At the front of each arm of a mine clearer, two upright steel cheeks, 10 mm thick, carry the tool. Their inner faces are 123 mm apart. We need the plate that closes the top between them and keeps them square.

Take the rear top corner of the cheeks as datum. Their top edge runs level for 131 mm, then slopes down to a point 279 mm forward and 50.5 mm below the datum. The change of slope is rounded to 120 mm radius. Another plate carries on from 4 mm beyond that point. Between the cheeks lies the arm's tube: its top is 20.5 mm below the datum, and it ends 96 mm forward. Behind the datum the fixed part of the arm comes within 4 mm.

Half of a 900 kg tool hangs on each pair of cheeks, and driving can push 25 kN through them. Stones fall on top. The yearly number is 120.

One plate can follow both slopes, so I fold it instead of welding two at the corner. It is S355, laser-cut and 10 mm thick like the cheeks, which gives equal edges for the long welds on both sides.

The plate is 123 mm wide and fills the gap between the cheeks. Its top face lies flush with their edges. The bend is 18.8 degrees at 120 mm outside radius, gentle enough for 10 mm plate on an ordinary brake, and it matches the rounding of the cheeks, so no gap opens there.

Ten millimetres also suits the room below. The underside stays 10.5 mm above the arm's tube, so the tube can be slid in without touching. The rear edge stops level with the cheeks and keeps the 4 mm gap to the fixed arm.

There is one 12 mm hole on the centre line, 56 mm from the rear edge.

CAD program (CadQuery, mm):

```python
"""Head crown.

Drawn from the arm's pivot: X forward along the arm, Y up, Z across from the middle between the cheeks.
The cheeks' rear top corner, the brief's datum, lies at X 1104, Y 58.5.
"""

import math
import cadquery as cq

HEAVY = 10
ARM_AXIS, ARM_HALF, MOUTH = -52, 110.5, 1100  # the slide's axis, half the outer arm's depth, its front end
ARM_TOP = ARM_AXIS + ARM_HALF
INNER_ARM = (120, 180, 12, 1070)
HEAD_CROWN = [(1383, 8), (1235, ARM_TOP, 120), (MOUTH + 4, ARM_TOP)]
CROWN_HOLE = 1160
HEAD_SHIM = 1.5  # the yoke goes on with this play a side; shims (0.5 to 2.5) then fill it under the bolts
HEAD_GAP = INNER_ARM[0] + 2 * HEAD_SHIM

front, (bend_x, bend_y, bend_radius), rear = HEAD_CROWN
slope = math.atan2(bend_y - front[1], front[0] - bend_x)
inner_bend = (bend_x - HEAVY * math.tan(slope / 2), bend_y - HEAVY)

result = (
    cq.Workplane("XY")
    .polyline([
        front,
        (bend_x, bend_y),
        rear,
        (rear[0], rear[1] - HEAVY),
        inner_bend,
        (front[0] - HEAVY * math.sin(slope), front[1] - HEAVY * math.cos(slope)),
    ])
    .close()
    .extrude(HEAD_GAP / 2, both=True)
    .edges(cq.selectors.NearestToPointSelector((bend_x, bend_y, 0)))
    .fillet(bend_radius)
    .edges(cq.selectors.NearestToPointSelector((*inner_bend, 0)))
    .fillet(bend_radius - HEAVY)
    .cut(cq.Workplane("XZ", origin=(CROWN_HOLE, ARM_TOP, 0)).circle(12 / 2).extrude(HEAVY))
)
```
